Each corner of a 780 g indoor drone needs a base for its propeller guard, clamped beneath a 28 mm round motor pad. About the motor's axis, with angles from the craft's outward side towards its nearer end, it must carry three 5 mm posts with M3 threads at radius 52 and 93°, 33.5° and −42.5°. The motor's four M3 screws pass through it on a 16 circle, the first at 80.75°, and the shaft's end needs 9 mm free. The guard should survive a flat wall at 1.5 m/s, about 0.9 J, without blocking the propeller's air; 800 are needed a year, half of them for mirrored corners.

Clamping the guard with the motor's own screws saves a second set of fasteners, so the piece starts as a 28 hub with the 16 circle and a 9 relief. Three spokes, only 5 wide to spare the airflow, run to the posts. A ring 5.5 wide joins them outside, and a thin arc at radius 23.5 to 26 braces them near the hub.

I rout it from 6 mm glass-epoxy laminate, with a carbide cutter and dust extraction, and leave 1.5 radii in the inside corners. With both faces plain, one shape serves left and right: it is simply turned over.

The end post holes have 0.9 of material beside them, and phenolic laminate is brittle: I estimate that a guard made of it would break at about 1 m/s, short of the 1.5 asked. That is why I chose glass-epoxy. For the same shape, the energy to break goes with strength squared over stiffness: 350²/20,000 = 6.1 against about 120²/8,000 = 1.8 for phenolic (MPa). That is 3.4 times the energy, or about 1.8 m/s, for some 5 g more a guard. It is cheap to replace, but the bump must be tested.

CAD program (FreeCAD, mm):

```python
"""Lower guard."""

import FreeCAD as App
import Part
from FreeCAD import Vector
from math import asin, atan2, cos, degrees, hypot, radians, sin

MOTOR_X, MOTOR_Y = 62.5, 45
GUARD_R, RING_W, SPOKE_W = 52, 5.5, 5
POST_ANGLES = (93, 33.5, -42.5)  # about the rear left motor, from +x
LOWER_T = 6  # glass-epoxy laminate; phenolic is too brittle for the bump
LOWER_BRACE = (23.5, 26)
PAD_D, SHAFT_RELIEF_D = 28, 9
CORNER_R = 1.5  # inside corners of routed plates
M3_CLEAR = 3.2
ARM_ANGLE = degrees(atan2(MOTOR_Y, MOTOR_X))
MOTOR_PCD = 16  # standard motor foot, four M3


def polar(r, angle):
    return Vector(r * cos(radians(angle)), r * sin(radians(angle)), 0)


def spoke_side(r, angle, side):
    """The point at radius r on one side of a spoke: 1 is counterclockwise, -1 clockwise."""
    return polar(r, angle + side * degrees(asin(SPOKE_W / 2 / r)))


def plate(outer_arc, inner_arc):
    """A plate between two arcs, each given by three points, joined by straight sides."""
    wire = Part.Wire([
        Part.Arc(*outer_arc).toShape(),
        Part.LineSegment(outer_arc[2], inner_arc[0]).toShape(),
        Part.Arc(*inner_arc).toShape(),
        Part.LineSegment(inner_arc[2], outer_arc[0]).toShape(),
    ])
    return Part.Face(wire).extrude(Vector(0, 0, LOWER_T))


def upright_edges(shape):
    return [e for e in shape.Edges if e.BoundBox.ZLength > LOWER_T / 2]


def window(inner, outer, start, end):
    """The opening between two spokes, with the round corners that a cutter leaves."""
    middle = (start + end) / 2
    opening = plate(
        (spoke_side(outer, start, 1), polar(outer, middle), spoke_side(outer, end, -1)),
        (spoke_side(inner, end, -1), polar(inner, middle), spoke_side(inner, start, 1)),
    )
    return opening.makeFillet(CORNER_R, upright_edges(opening))


MOTOR_HOLES = [polar(MOTOR_PCD / 2, ARM_ANGLE + 45 + 90 * k) for k in range(4)]
GUARD_POSTS = [polar(GUARD_R, angle) for angle in POST_ANGLES]


def guard_outline():
    """The outside of the guard: the ring, cut off flush with the end spokes, and the hub."""
    first, last = POST_ANGLES[-1], POST_ANGLES[0]
    middle = (first + last) / 2
    outer, hub = GUARD_R + RING_W / 2, PAD_D / 2
    outline = plate(
        (spoke_side(outer, first, -1), polar(outer, middle), spoke_side(outer, last, 1)),
        (spoke_side(hub, last, 1), polar(hub, middle + 180), spoke_side(hub, first, -1)),
    )
    corners = [e for e in upright_edges(outline) if hypot(e.CenterOfMass.x, e.CenterOfMass.y) < hub + 1]
    return outline.makeFillet(CORNER_R, corners)


cuts = []
for start, end in zip(POST_ANGLES[1:], POST_ANGLES):
    cuts.append(window(PAD_D / 2, LOWER_BRACE[0], start, end))
    cuts.append(window(LOWER_BRACE[1], GUARD_R - RING_W / 2, start, end))

cuts.append(Part.makeCylinder(SHAFT_RELIEF_D / 2, LOWER_T))
for point in GUARD_POSTS + MOTOR_HOLES:
    cuts.append(Part.makeCylinder(M3_CLEAR / 2, LOWER_T, point))

guard = guard_outline().cut(cuts)

result = guard
Part.show(result)
```
